- One per aircraft, 150 a year: a lengthwise member under the top centre line of a drone's body. It ties the forebody to the wing and supports the skin.
- Datum: y aft from the nose, z up from the chord plane.
- The skin's inside lies at z 75.8 at y 150, 95.8 at y 300, 93.8 at y 550 and 76.8 at y 800, in a fair curve. It is bonded along the whole length.
- Upright frames, 1.5 mm thick, stand at y 112, 265, 560 and 860. They can be notched from above, up to 13 mm deep.
- It is laid in from above after the frames are joined.
- Landing nose up at 6 g, about 2 kg ahead of the wing pushes aft with 118 N, shared by five such members.
- Damp air and summer heat.

The member has to follow a curve in one plane only, so it can be cut from flat stock with no bending. I use 1.5 mm birch plywood, laser-cut and varnished. It runs uncut from the first frame to the last, about 750 mm, because a joint at each frame would break the load path.

It is 12 mm deep, which fits the frames' notches. Its share of the landing is 118 / 5 = 24 N on 18 mm², only 1.3 MPa. Buckling sideways is the real risk: a bare strip over the 300 mm bay would go at about 3 N, taking 9 GPa for the wood. The glued skin holds its upper edge, so that edge follows the skin exactly, with 0.2 mm for epoxy.

CAD program (FreeCAD, mm):

```python
"""Ridge longeron, drawn lying flat: the solid's x runs aft from the nose (the brief's y), its y up from the chord plane (the brief's z), and its thickness is centred on z = 0."""

import FreeCAD as App
import Part
from FreeCAD import Vector
import math

TE = 1372
PLAN = [(0, 0), (40, 62), (150, 110), (300, 131), (450, 151), (550, 168), (650, 214), (800, 325), (1000, 493), (1200, 685), (TE, 858)]  # y, half width
CROWN = [(0, 0), (40, 41), (150, 76), (300, 96), (550, 94), (800, 77), (1100, 47), (TE, 0)]  # y, height on the centre line
KEEL = [(0, 0), (40, 51), (150, 80), (300, 95), (550, 80), (800, 51), (1100, 28), (TE, 0)]  # y, depth on the centre line
WEDGE = {1: 0.18, -1: 0.10}  # slope of the upper and the lower wing surface at the trailing edge
HUMP = 170  # half width at which the body fades into the wing
CHINE, CHINE_END = 7, 640  # the forebody's halves meet in a crease, this far short of their widest line
BOND = 0.2  # epoxy line under the skins
PLY = 1.5
NOSE_FRAME = 112
WING_FRAME = 860
LONGERON_H = 12


def batten(rows):
    """A fair curve through (y, size) rows, round at the nose."""
    s, v = [math.sqrt(r[0]) for r in rows], [r[1] for r in rows]
    bend = [0.0] * len(s)
    for _ in range(60):
        for k in range(1, len(s) - 1):
            a, b = s[k] - s[k - 1], s[k + 1] - s[k]
            bend[k] = (6 * ((v[k + 1] - v[k]) / b - (v[k] - v[k - 1]) / a) - a * bend[k - 1] - b * bend[k + 1]) / (2 * (a + b))

    def size(y):
        r = math.sqrt(max(y, 1e-6))
        k = min(max(sum(q <= r for q in s), 1), len(s) - 1)
        h = s[k] - s[k - 1]
        a, b = (s[k] - r) / h, (r - s[k - 1]) / h
        return a * v[k - 1] + b * v[k] + ((a**3 - a) * bend[k - 1] + (b**3 - b) * bend[k]) * h * h / 6

    return size


half_width, ridge = batten(PLAN), {1: batten(CROWN), -1: batten(KEEL)}


def mould(x, y, side):
    """How far the inside of the upper (1) or lower (-1) skin lies from the chord plane: a round-nosed wing section with the body's hump on it."""
    w, chine = half_width(y), CHINE * math.sin(math.pi * min(y / CHINE_END, 1)) ** 2

    def wing(x):
        behind_edge = 1.15 * max(w * w - x * x, 0) / (w + math.hypot(x, 80))
        return WEDGE[side] * (TE - y) * math.sqrt(behind_edge / math.hypot(behind_edge + TE - y, 30))

    hump = (ridge[side](y) + chine - wing(0)) * math.sqrt(max(1 - (x / w) ** 2, 0)) * math.exp(-((x / HUMP) ** 4))
    return wing(x) + hump - chine - BOND


def surface(x, y, side, out):
    """The same for a surface that lies `out` outside the mould."""
    slope = math.hypot(mould(x + 0.05, y, side) - mould(x - 0.05, y, side), mould(x, y + 0.05, side) - mould(x, y - 0.05, side)) / 0.1
    return mould(x, y, side) + out * math.hypot(1, slope)


def spread(a, b, count):
    """Stations from a to b, closer toward the ends."""
    return [a + (b - a) * (1 - math.cos(math.pi * k / count)) / 2 for k in range(count + 1)]


def closed(*curves):
    """A wire of fair curves through lists of points, each joined to the next by a straight line."""
    edges = []
    for points, following in zip(curves, (*curves[1:], curves[0])):
        spline = Part.BSplineCurve()
        spline.interpolate(Points=points, Parameters=[float(k) for k in range(len(points))])
        edges.append(spline.toShape())
        edges.append(Part.LineSegment(points[-1], following[0]).toShape())
    return Part.Wire(edges)


def along_rib(x):
    return lambda s, side: min(surface(x + d, s, side, -BOND) for d in (-PLY / 2, PLY / 2))


def plate(face, thickness=PLY):
    up = Vector(0, 0, thickness / 2)
    return face.extrude(up).fuse(face.extrude(-up)).removeSplitter()


x = 0
side = 1
start = NOSE_FRAME
end = WING_FRAME + PLY / 2

edge = [Vector(y, side * along_rib(x)(y, side), 0) for y in spread(start - PLY / 2, end, 32)]
outline = Part.Face(closed(edge, [p - Vector(0, side * LONGERON_H, 0) for p in edge[::-1]]))

result = plate(outline)
Part.show(result)
```
